We need the seat between a guide rail and the welded bed of a robot track. Below it lies a rectangular steel tube, 3,040 mm long and 101.6 wide, with 12.7 mm corner radii. On top lies a rail 28 mm wide, its centre line 20 mm outboard of the tube's. The rail's M8 screws stand at 80 mm pitch, the first 40 mm from the tube's end, and reach 11 mm below the rail.

The carriage can press down on one rail with 12 kN and lift it with 9, through two blocks 610 mm apart. The tube's own face is neither flat nor straight enough for a rail, and its wall is only 6.35 mm. Once welded, the section can go on a long grinder but not on our mills. The place is indoors, damp and greasy. We make 400 a year.

A rail wants one unbroken, straight seat, so I make this a single flat bar as long as the tube, sawn from S235, which welds readily. It is stitch-welded down, and its top is ground only after welding, when the heat has done its bending.

Finished thickness is 12.2 mm. The rail screws reach 11 mm in, so they have almost 1.4 diameters of thread and still end above the tube. All 38 M8 holes are tapped right through.

The bar is 88.9 mm wide and sits 3 mm outboard of the tube's centre. The row of holes therefore lies 17 mm off the bar's own centre line. That puts the whole rail foot on the seat, with 13 mm to spare outside it, and both long edges still end over the tube, where the weld can reach them. The inner edge takes a plain fillet. The outer one ends over the tube's rounded corner, 4.1 mm above it, so its stitches must be flare-bevel welds that fill this gap.

CAD program (CadQuery, mm):

```python
"""Rail strip. The seat of a rail, as long as its tube and stitch-welded to it. With rack, it is the strip under the bed's other rail, which carries a gear rack too; both are ground in one clamping.

x = 0 is the bar's own centre line, 3 mm outboard of the tube's, and x points outboard, or inboard with rack. y starts at the tube's end. z = 0 is the top as ground; the bar comes 0.5 mm thicker."""

import cadquery as cq

MODULE_L = 1520  # the pattern of screws; a bed section is two of these
SECTION_L = 2 * MODULE_L
RAIL_X = 175
RAIL_PITCH = 80
STRIP_X, STRIP_W, STRIP_T = 158, 88.9, 12.2
RAIL_SCREW = 8  # M8, tapped through

length = SECTION_L

strip = (
    cq.Workplane("XY", origin=(0, 0, -STRIP_T))
    .box(STRIP_W, length, STRIP_T, centered=(True, False, False))
    .faces(">Z")
    .workplane(origin=(RAIL_X - STRIP_X, length / 2, 0))
    .rarray(1, RAIL_PITCH, 1, length // RAIL_PITCH)
    .hole(RAIL_SCREW)
)

result = strip
```
